In a toddler's tricycle the pedal crank, an 8 mm painted steel rod already bent on both sides of each bearing, turns in two bearings at the fork's ends, each made of two of these halves. Take the rod's axis and the fork leg's axis as datum: the leg is a tube of 25 mm outside and 22.6 mm inside that ends 15 mm above the rod, with a 5.5 mm fore-and-aft hole at 29 mm; the wheel's cover runs 18.8 mm inboard; outboard, the rod starts to bend at 18.4 mm and the crank arm sweeps at 26 mm. Each bearing takes up to 310 N up or down at walking pace, with grit and rain about, and four halves to a tricycle make 240,000 a year.

A long bore cannot pass the rod's bends, so the bearing is split along the rod, in the plane that also holds the leg's axis. The two halves are identical: each has one peg and one hole, so one mould serves all. I use PA6, which runs on painted steel with a little grease.

The barrel is 28 mm across and 36 mm long, which stops 0.8 mm short of the wheel's cover and 0.4 mm short of the rod's outer bend. The bore is 8.3 mm. Two walls carry it from end to end, with grease pockets between them: 310 N over 36 × 6.8 mm is 1.3 MPa. Above the barrel a 22.3 mm plug rises into the leg to 42 mm, and a shoulder meets the tube's end at 15 mm and takes the upward load. The screw passes through a 5.5 mm hole and takes the downward load, and the leg round the plug keeps the halves together. Coring from the split face leaves a skin and ribs of about 2.8 mm, with 3.6 mm in the two walls at the bore and 4.2 mm just below the shoulder, so the block sinks little.

The part in CadQuery (millimetres):

```python
"""Bearing half. Two cored halves are pegged together round the crank and plug into a fork leg. Two walls carry the bore from end to end,
with grease pockets between them."""

from math import radians, tan
import cadquery as cq

TUBE_WALL = 1.2
PLAY = 0.3
TIGHT = 0.08
M5_HOLE = 5.5
LAND, DRAFT = 2.6, 0.8  # a moulded seat locates on a short land without draft
FORK_D = 25
LEG_TIP = 15
LEG_SCREW_Z = 29
ROD_D = 8
BLOCK_D, BLOCK_L, BLOCK_TOP = 28, 36, 42
BLOCK_RIB_Y, PEG_Z, PEG_D = 10.5, -8.6, 2.5
SIDES = (-1, 1)


def rod(at, way, d, length, draft=0):
    """A round bar or hole from a point; with draft it widens along the way."""
    at, way = cq.Vector(*at), cq.Vector(*way)
    if draft:
        return cq.Solid.makeCone(d / 2, d / 2 + length * tan(radians(draft)), length, at, way)
    return cq.Solid.makeCylinder(d / 2, length, at, way)


def turned(points):
    """An outline of (radius, z), revolved about z."""
    return cq.Workplane("XZ").polyline(points).close().revolve(360, (0, 0, 0), (0, 1, 0))


def block_body(depth):
    """Barrel and plug of a bearing block on one side of its split; the ends lean for draft."""
    plug, end, top = (FORK_D - PLAY) / 2 - TUBE_WALL - depth, BLOCK_L / 2 - depth, BLOCK_TOP - depth
    collar = plug if depth else FORK_D / 2
    outline = (
        cq.Workplane("XZ")
        .circle(BLOCK_D / 2 - depth)
        .extrude(BLOCK_L, both=True)
        .union(turned([(0, 0), (collar, 0), (collar, LEG_TIP - 0.1 * depth), (plug, LEG_TIP), (plug, top - 2), (plug - 1.5, top + 1), (0, top + 1)]))
    )
    return (
        cq.Workplane("YZ")
        .polyline([(-end, -BLOCK_D), (end, -BLOCK_D), (end, top), (-end, top)])
        .close()
        .extrude(BLOCK_D, taper=1)
        .intersect(outline)
    )


bore_walls = (
    cq.Workplane("YZ")
    .pushPoints([(0, s * 4.2) for s in SIDES])
    .rect(BLOCK_L, 3.6)
    .extrude(BLOCK_D / 2, taper=-0.6)
)
ribs = (
    cq.Workplane("YZ")
    .pushPoints([(s * BLOCK_RIB_Y, 0) for s in SIDES])
    .rect(2.8, BLOCK_D)
    .extrude(BLOCK_D / 2, taper=-0.6)
)
core = (
    block_body(2.8)
    .cut(rod((0, 0, LEG_SCREW_Z), (1, 0, 0), 10, FORK_D, 1))
    .cut(rod((0, -BLOCK_RIB_Y, PEG_Z), (1, 0, 0), PEG_D + 3, BLOCK_D, 1))
    .cut(bore_walls)
    .cut(ribs)
)
bore = cq.Workplane("XZ").circle((ROD_D + PLAY) / 2).extrude(BLOCK_L / 2, both=True)

result = (
    block_body(0)
    .cut(core)
    .cut(bore)
    .cut(rod((0, 0, LEG_SCREW_Z), (1, 0, 0), M5_HOLE, FORK_D, DRAFT))
    .cut(rod((0, -BLOCK_RIB_Y, PEG_Z), (1, 0, 0), PEG_D, 6))
    .union(cq.Workplane(obj=rod((0, BLOCK_RIB_Y, PEG_Z), (-1, 0, 0), PEG_D + TIGHT, LAND)))
)
```
